A thin dough knife must be changed with one spanner and come back to the same place. This part joins it to the arm, a stainless tube 16 mm outside and 12 inside.

Taking the tube's end as zero, the knife's seat is at 43, square to the axis. The knife is a 0.8 mm strip with a 5.3 hole on the axis for an M5 stud and two 2.1 holes for 2 × 8 pins, 5.6 to each side. The stud can be replaced and goes 12 deep.

Cutting puts 20 N on an edge 35 from the axis, which tries to turn the knife about the stud. The joint to the tube stays for good. Dough, water and detergent. 300 a year.

Round stock suits it: stainless 304, turned, then drilled and tapped from the end. An 11.8 mm spigot, 15 long, centres it in the tube. The 20 mm body stands 2 mm proud of the tube all round, a ledge for the weld.

Friction under one nut shouldn't locate a knife, so two pins do. 20 × 35 = 700 N·mm over 11.2 mm is 63 N a pin, or 39 MPa on the 0.8 mm strip. The pin holes are reamed 6 deep, so 2 mm stands out. They lie 2 mm clear of the stud's thread and just inside the 15 mm seat. The fit alone doesn't surely hold the pins: an m6 pin in an H7 hole can be 0.008 mm loose, and the knife's 2.1 holes let it slip out into the dough. So both pins are set in food-grade retaining compound. That is done after the tube is welded on, as the heat would spoil it; what squeezes out is wiped off the seat, and the rest cures before the knife goes on.

The M5 thread is blind, 14 deep for 12 of stud, so water can't get through into the tube. The end has a 16 mm neck, 5 long, and a 3 mm deep flat runs along the last 36.

CAD program (build123d, mm):

```python
"""Stem. Its flat lies toward -x."""

from build123d import *

HIGH = (Align.CENTER, Align.CENTER, Align.MAX)
CUT = Mode.SUBTRACT
ARM_REACH = 345
PITCH = {3: 0.5, 4: 0.7, 5: 0.8, 6: 1, 8: 1.25}
TAP_DRILL = {3: 2.5, 4: 3.3, 5: 4.2, 6: 5, 8: 6.8}
BAR_D = 16
BAR_WALL = 2
BAR_TO = 285
BLADE_R = 17
STEM_D, STEM_L, STEM_SPIGOT, STEM_NECK, STEM_FLAT = 20, ARM_REACH - BLADE_R - BAR_TO, 15, 5, (36, 3)
STUD_IN = 12
BLADE_PIN = (2, 8)
BLADE_PINS = [(0, -5.6), (0, 5.6)]
PIN_DEEP = 6


def holes(plane, spots, d, depth):
    """Round holes from a plane down into the piece that is being built."""
    with Locations(plane), Locations(*spots):
        Cylinder(d / 2, depth, align=HIGH, mode=CUT)


def blind_threads(plane, spots, d, depth):
    """Blind tapped holes, with the tap drill's hole under the thread."""
    holes(plane, spots, d, depth)
    holes(plane, spots, TAP_DRILL[d], depth + 3 * PITCH[d])


def turned(*profile):
    """Adds the body that a profile of (diameter, z) turns about z."""
    with BuildSketch(Plane.XZ) as half:
        Polygon(*((d / 2, z) for d, z in profile), align=None)
    revolve(half.sketch, Axis.Z)


def block(x, y, z, mode=Mode.ADD):
    """A box between the two numbers of x, y and z."""
    with Locations((x[0], y[0], z[0])):
        Box(x[1] - x[0], y[1] - y[0], z[1] - z[0], align=Align.MIN, mode=mode)


spigot, end, (long, deep) = BAR_D - 2 * BAR_WALL - 0.2, Plane.XY.offset(STEM_L), STEM_FLAT
with BuildPart() as stem:
    turned((0, -STEM_SPIGOT), (spigot - 1, -STEM_SPIGOT), (spigot, 0.5 - STEM_SPIGOT), (spigot, 0), (STEM_D, 0), (STEM_D, STEM_L - STEM_NECK), (BAR_D, STEM_L - STEM_NECK),
           (BAR_D, STEM_L - 0.5), (BAR_D - 1, STEM_L), (0, STEM_L))
    block((-STEM_D, deep - STEM_D / 2), (-STEM_D, STEM_D), (STEM_L - long, STEM_L), CUT)
    blind_threads(end, [(0, 0)], 5, STUD_IN + 2)
    holes(end, BLADE_PINS, BLADE_PIN[0], PIN_DEEP)  # H7, for m6 pins, set in food-grade retaining compound after welding

result = stem.part
```
